The cover closes one side of a plug-in power module and lets its cooling air in at the rear. 20,000 a year.

Zero is the module's front, its middle plane and its lower face. The finished module is 40 mm wide, 79.6 high and 180 long, and slides into a bay with 0.3 mm of play a side, past guides with square ends. Its rear edge runs against steel stops at top and bottom.

The base's walls are 78.1 mm apart over their outsides. M3 screws with small countersunk heads, 4.5 mm across, enter it 12 mm right of the middle: on top at 5.5, 130 and 172 mm, below at 28, 130 and 172 mm. Two more enter from the right, 5.5 mm back, at heights of 7.8 and 29.3 mm.

A 40 mm fan, 28 mm deep, fills the full width at a height of 54.8 mm. Latch barbs pass the lower wall, 11.7 to 19.8 mm back and 4.8 mm either side. Inside, parts reach 18.6 mm right of the middle. Over the tall live ones, 34 to 145 mm back, a 0.5 mm insulating film is glued to the cover's inner face. At the rear a circuit board sticks out, 14.4 to 16 mm left. Air: 6.6 l/s.

Between the parts inside and the module's side there is 1.4 mm, so the cover is a single skin: 0.76 mm galvanised steel, folded to a channel that wraps over the base's walls. Screw heads would jam in 0.3 mm of play, so all eight holes are countersunk.

The fan is as wide as the module. I cut the side away around it, and the fan's frame becomes the outer face there.

At the rear the side slopes in by 2 mm at 30°, to steer the module past the guides, and then folds across as a grille. The grille ends 13.4 mm left of the middle, 1 mm short of the board. Its 60 openings of 4.6 x 4.8 mm give 1,300 mm², so 6.6 l/s enters at about 5 m/s. The webs are 1.2 mm, just over one and a half times the sheet, which a progressive die can punch.

The upper and lower walls run on to 180 mm and meet the stops.

The model, in CadQuery:

```python
"""Cover. The module's right side; it wraps over the base's walls and ends in the rear grille.

Heights count from the underside of the cage around the module, 1.21 mm below the module's lower face.
"""

from math import radians, tan
import cadquery as cq

T = 0.91
CASE_T = 0.76
BEND_R = 0.8
M3_HEAD = 4.5
M3_CLEAR = 3.4
H = 82
MID = H / 2
CATCH_Y = (11, 20.3)
MOD_W, MOD_L, PLAY = 40, 180, 0.3
SIDE, LOW, HIGH = MOD_W / 2, T + PLAY, H - T - PLAY
FAN = 40
FAN_L = 28
FAN_Z = 56
FAN_BAY = (FAN_L + 1.5, FAN + 0.6)
CASE_SCREW_X, TOP_SCREWS, BOTTOM_SCREWS, FACE_SCREW_Y = 12, (5.5, 130, 172), (28, 130, 172), 5.5
SIDE_SCREWS = (9, 30.5)
GRILLE_X, GRILLE_HOLE, GRILLE_PITCH, GRILLE_EDGE = 1.8, (4.6, 4.8), (5.8, 6), -13.4
LEAD_IN = 2
LEAD_ANGLE = 30
LEAD_Y, CORNER = MOD_L - CASE_T / 2 - LEAD_IN / tan(radians(LEAD_ANGLE)), (2.5, 5.5, 3)


def block(xs, ys, zs):
    """A box between three pairs of limits."""
    size = [abs(b - a) for a, b in (xs, ys, zs)]
    return cq.Workplane("XY").box(*size, centered=False).translate((min(xs), min(ys), min(zs)))


def folded(workplane, points, t, length, r=BEND_R):
    """Sheet of thickness t, folded along a middle line and extruded from the plane."""
    points = [cq.Vector(*p, 0) for p in points]
    normals = [cq.Vector(0, 0, 1).cross(b - a).normalized() for a, b in zip(points, points[1:])]
    shifts = [normals[0], *((a + b) * (1 / (1 + a.dot(b))) for a, b in zip(normals, normals[1:])), normals[-1]]
    sides = {side: [p + shift * (side * t / 2) for p, shift in zip(points, shifts)] for side in (-1, 1)}
    sheet = workplane.polyline(sides[-1] + sides[1][::-1]).close().extrude(length)
    for side, corners in sides.items():
        for corner, a, b in zip(corners[1:], normals, normals[1:]):
            middle = workplane.plane.toWorldCoords((corner.x, corner.y, length / 2))
            bend = sheet.edges(cq.selectors.NearestToPointSelector(middle.toTuple()))
            sheet = bend.fillet(r if a.cross(b).z * side > 0 else r + t)
    return sheet


def rear_corners(body):
    """Cuts the module's four rear corners back behind its lead-in."""
    for side in (-1, 1):
        for zs in ((LOW, LOW + CORNER[2]), (HIGH - CORNER[2], HIGH)):
            body = body.cut(block((side * (SIDE - CORNER[0]), side * SIDE), (MOD_L - CORNER[1], MOD_L), zs))
    return body


t = CASE_T
side, end, inside = SIDE - t / 2, MOD_L - t / 2, (LOW + CORNER[2], HIGH - CORNER[2])

cover = folded(
    cq.Workplane("XZ", origin=(0, MOD_L, 0)),
    [(-SIDE + t, LOW + t / 2), (side, LOW + t / 2), (side, HIGH - t / 2), (-SIDE + t, HIGH - t / 2)],
    t,
    MOD_L,
)
cover = cover.cut(block((SIDE - t, SIDE), (0, FAN_BAY[0]), (FAN_Z - FAN_BAY[1] / 2, FAN_Z + FAN_BAY[1] / 2)))
cover = cover.cut(block((-SIDE, 6), (CATCH_Y[0] - 1, CATCH_Y[1] + 1), (LOW, LOW + t)))  # passes the barbs
cover = rear_corners(cover)
cover = cover.cut(block((SIDE - t, SIDE), (MOD_L - CORNER[1], MOD_L), inside))

rear = folded(
    cq.Workplane("XY", origin=(0, 0, inside[0])),
    [(side, LEAD_Y - 3), (side, LEAD_Y), (side - LEAD_IN, end), (GRILLE_EDGE, end)],
    t,
    inside[1] - inside[0],
)
grille = (
    cq.Workplane("XZ", origin=(GRILLE_X, MOD_L, MID))
    .rarray(*GRILLE_PITCH, 5, 12)
    .rect(*GRILLE_HOLE)
    .extrude(t)
    .edges("|Y")
    .fillet(0.6)
)
cover = cover.union(rear).cut(grille)

# countersinks
cover = (
    cover.copyWorkplane(cq.Workplane("XY", origin=(0, 0, HIGH)))
    .pushPoints([(CASE_SCREW_X, y) for y in TOP_SCREWS])
    .cskHole(M3_CLEAR, M3_HEAD, 90, depth=t)
    .copyWorkplane(cq.Workplane("YX", origin=(0, 0, LOW)))
    .pushPoints([(y, CASE_SCREW_X) for y in BOTTOM_SCREWS])
    .cskHole(M3_CLEAR, M3_HEAD, 90, depth=t)
    .copyWorkplane(cq.Workplane("YZ", origin=(SIDE, 0, 0)))
    .pushPoints([(FACE_SCREW_Y, z) for z in SIDE_SCREWS])
    .cskHole(M3_CLEAR, M3_HEAD, 90, depth=t)
)

result = cover
```
